Carries a gearmotor's torque out of a dry box, through seals, to a track pulley under water.

- Datum: the bearing's dry-side face; outward is positive.
- Gearmotor shaft: steel, 8 mm, ending at −3 mm; from −18 mm it has a flat 3 mm off centre. It must stay dry.
- Housing bore round the joint: 21.4 mm, with a screwdriving hole at −12 mm.
- Bearing 6801 (12 × 21 × 5): 0 to 5 mm. Its inner ring is 14.9 mm across.
- Two lip seals for a 12 mm shaft: 7 to 17 mm, fitted last, from outside.
- Pulley: 9 mm hexagon socket, 20.5 to 33 mm, held by an M5 screw.
- Torque 6 N m at peak, 47 rpm, both ways. The track pulls 196 N at 17.5 mm.
- Chlorinated water outside.
- 8,000 a year.

Plain steel would rust in the pool, so the joint with the steel motor shaft is a blind bore in the shaft's 19 mm head, behind the seals. An M6 set screw bears on the flat. It alone carries the 6 N m, so this joint needs a test.

A 14.5 mm collar seats the bearing and touches only its inner ring. The bearing seat is 12 mm and the seal land 11.9 mm, so the bearing slides over the land without scratching it. A 15 degree taper down to 10.2 mm opens the seal lips as they go on.

A 9 mm hexagon drives the pulley. With its M5 hole it sees about 48 MPa at peak. Bending at the bearing is 2.9 N m, or 17 MPa on 12 mm.

Stainless 316 resists the chlorine. The shaft is turned from bar, and its hexagon is milled. Seat and land are then plunge-ground, because a turned surface has a fine spiral that would pump water past the lips.

The part in FreeCAD (millimetres):

```python
"""Drive shaft. z runs outward along its axis; the brief's datum, the bearing's dry-side face, is at z = 168."""

import FreeCAD as App
import Part
from FreeCAD import Vector
import math

BEARING_X = 168
BEARING_W = 5
MOTOR_SHAFT_D = 8
HEAD_D, HEAD_FROM, HEAD_TO, HEAD_BORE, COLLAR_D, SET_SCREW_X, SET_SCREW_D = 19, 148, 167, 17.5, 14.5, 156, 6
SHAFT_D, LAND_D, LEAD_IN_D, LEAD_IN_L, HEX_AF, HEX_FROM, HEX_TO, SHAFT_TAP = 12, 11.9, 10.2, 3.2, 9, 188.5, 201, 9


def turned(*points):
    """The outline (r, z) revolved about z."""
    outline = [Vector(r, 0, z) for r, z in points]
    section = Part.Face(Part.makePolygon(outline + outline[:1]))
    return Part.makeSolid(section.revolve(Vector(0, 0, 0), Vector(0, 0, 1), 360))


def tapped(d, core, mouth, depth, drilled):
    """A tapped blind hole from z = mouth, downward if depth is negative: thread, tap drill and drill point."""
    way = math.copysign(1, depth)
    return turned((0, mouth), (d / 2, mouth), (d / 2, mouth + depth), (core / 2, mouth + depth), (core / 2, mouth + way * drilled), (0, mouth + way * (drilled + 0.3 * core)))


SHOULDER_X = BEARING_X + BEARING_W
SHAFT_BREAK, LAND_X = 0.5, SHOULDER_X + 0.5
SHANK = [(SHAFT_D / 2, BEARING_X), (SHAFT_D / 2, LAND_X), (LAND_D / 2, LAND_X + 0.5), (LAND_D / 2, HEX_FROM - LEAD_IN_L), (LEAD_IN_D / 2, HEX_FROM)]

c, r = SHAFT_BREAK, LEAD_IN_D / 2
shaft = turned((0, HEAD_FROM), (HEAD_D / 2 - c, HEAD_FROM), (HEAD_D / 2, HEAD_FROM + c), (HEAD_D / 2, HEAD_TO - c), (HEAD_D / 2 - c, HEAD_TO), (COLLAR_D / 2, HEAD_TO), (COLLAR_D / 2, BEARING_X),
               *SHANK, (r, HEX_TO - 3 * c), (r - 2 * c, HEX_TO), (0, HEX_TO))

hex_r = HEX_AF / 2 / math.cos(math.radians(30))
corners = [Vector(hex_r * math.cos(math.radians(60 * i)), hex_r * math.sin(math.radians(60 * i)), HEX_FROM) for i in range(6)]
hexagon = Part.Face(Part.makePolygon(corners + corners[:1])).extrude(Vector(0, 0, HEX_TO - HEX_FROM))
shaft = shaft.cut(Part.makeCylinder(SHAFT_D, HEX_TO - HEX_FROM, Vector(0, 0, HEX_FROM)).cut(hexagon))

bore = MOTOR_SHAFT_D / 2
shaft = shaft.cut(turned((0, HEAD_FROM), (bore + c, HEAD_FROM), (bore, HEAD_FROM + c), (bore, HEAD_FROM + HEAD_BORE), (0, HEAD_FROM + HEAD_BORE)))
shaft = shaft.cut(tapped(5, 4.2, HEX_TO, -SHAFT_TAP, SHAFT_TAP + 3))
shaft = shaft.cut(Part.makeCylinder(SET_SCREW_D / 2, HEAD_D, Vector(0, 0, SET_SCREW_X), Vector(0, 1, 0)))

result = shaft.removeSplitter()
Part.show(result)
```
